This is the lower skin of a drone's rotor boom. It meets an upper skin edge to edge at the boom's mid-height. Measured aft from the front rotor's axis, that edge starts at a point at −89 mm and is 34.5 mm from the centre line from −37 to 45, 29 from 125 to 1,135, 33.5 from 1,215 to 1,315, and 30.5 at the open end at 1,380, corners rounded. A metal box inside, 41 mm wide and 37.3 mm high about the axis, carries the rotor loads. From below, a mechanic must reach two controllers (36 × 84 mm, plugs at both ends) at 185 and 1,075 mm, cable plugs at 1,305, four M4 screws on a 32 mm circle at 0 and at 1,260, pairs of M5 screws 18 mm apart at 585 and 770, and an M4 screw at 1,351. Sun, rain and knocks; 200 a year.

The skin carries air loads and knocks, so toughness matters more than stiffness. I vacuum-form it in polycarbonate with a 1.2 mm wall and paint it. One simple mould serves 200 a year.

The section is a half-circle everywhere, so it leaves the mould freely and meets the upper skin's edge at every station. Along the slim middle the inside radius is 27.8 mm. The metal box's corners lie at 27.7 mm, so they almost touch the skin and can be bonded to it.

All access is routed or drilled after forming. The controller windows are 38 × 146 mm, which leaves 31 mm at each end for plugs. A 30 × 38 mm window lets the cable plugs be drawn out. The M4 heads are 7 mm across and pass through 8 mm holes, and the single rear screw gets 10 mm. Slots of 30 × 11 mm take each pair of M5 heads.

CAD program (CadQuery, mm):

```python
"""Boom bottom shell.

y runs aft, with the front rotor's axis at y = -515 (add 515 for the brief's stations); z runs up from the boom's axis.
"""

import math
import cadquery as cq

BOOM_WALL = 1.2
RIM_BOND = 0.149
BOOM_R, BOOM_END = 29, 865
FRONT_Y, REAR_Y = -515, 745  # rotor axes
BOOM_LINE = [(-604, 0, 5), (-552, 34.5, 70), (-470, 34.5, 300), (-390, BOOM_R, 0), (620, BOOM_R, 0), (700, 33.5, 300),
             (800, 33.5, 300), (BOOM_END, 30.5, 0)]
DROOP = 4
HARDPOINT_YS = (70, 255)
ESC_YS = (-330, 560)
ESC_WINDOW = (38, 146)
TAIL_PLUG_Y = REAR_Y + 45  # where the leads of the tail plug in
SOCKET = 36
SOCKET_LENGTH = 48
SOCKET_Y = -3 - SOCKET_LENGTH / 2
MOTOR_PCD = 32
FAR = 2000


def sin(degrees):
    return math.sin(math.radians(degrees))


def cos(degrees):
    return math.cos(math.radians(degrees))


def turned(line, wall, past):
    """A body of revolution about y, or its room: it starts in a ball on the axis and is open at its far end."""
    points = [cq.Vector(r, y, 0) for y, r, _ in line]
    ways = [(b - a).normalized() for a, b in zip(points, points[1:])]
    inward = [cq.Vector(-w.y, w.x, 0) for w in ways]

    # the ball at the nose
    y, _, blend = line[0]
    centre = cq.Vector(0, y + blend / inward[0].y, 0)
    forward = cq.Vector(0, 1, 0)
    nose, middle, end = [centre - n * (blend - wall)
                         for n in (forward, (forward + inward[0]).normalized(), inward[0])]
    profile = cq.Workplane("XY").moveTo(nose.x, nose.y).threePointArc((middle.x, middle.y), (end.x, end.y))

    # the corners, round or sharp
    for point, (_, _, blend), before, after in zip(points[1:-1], line[1:-1], inward, inward[1:]):
        centre = point + (before + after) * ((blend or wall) / (1 + before.dot(after)))
        if blend:
            start, middle, end = [centre - n * (blend - wall)
                                  for n in (before, (before + after).normalized(), after)]
            profile = profile.lineTo(start.x, start.y).threePointArc((middle.x, middle.y), (end.x, end.y))
        else:
            profile = profile.lineTo(centre.x, centre.y)

    # the open end
    last = points[-1] + inward[-1] * wall + ways[-1] * past
    return profile.lineTo(last.x, last.y).lineTo(0, last.y).close().revolve(360, (0, 0, 0), (0, 1, 0))


def windows(ys, size, radius):
    """Prisms with round corners, from below the boom up to its axis."""
    return (
        cq.Workplane("XY", origin=(0, 0, -40))
        .pushPoints([(0, y) for y in ys])
        .rect(*size)
        .extrude(40)
        .edges("|Z")
        .fillet(radius)
    )


# All that lies below the shell's parting
lower_half = cq.Workplane("XY", origin=(0, 0, -RIM_BOND / 2 - FAR)).box(
    2 * FAR, 2 * FAR, FAR, centered=(True, True, False)
)

shell = turned(BOOM_LINE, 0, 0).cut(turned(BOOM_LINE, BOOM_WALL, 5)).intersect(lower_half)

# For the controllers, for drawing out the tail's plugs, and for the boom's screws
shell = (
    shell.cut(windows(ESC_YS, ESC_WINDOW, 3))
    .cut(windows([TAIL_PLUG_Y], (30, 38), 10))
    .cut(windows(HARDPOINT_YS, (30, 11), 5))
)

# For the motors' screws
for y in (FRONT_Y, REAR_Y):
    shell = shell.cut(
        cq.Workplane("XY", origin=(0, y, -40)).polarArray(MOTOR_PCD / 2, 45, 360, 4).circle(4).extrude(40)
    )

# For the key of the tail's lock
TAIL_LOCK_Y = BOOM_END + SOCKET_Y * cos(DROOP) - SOCKET / 2 * sin(DROOP)
shell = shell.cut(cq.Workplane("XY", origin=(0, TAIL_LOCK_Y - 1, -40)).circle(5).extrude(40))

result = shell
```
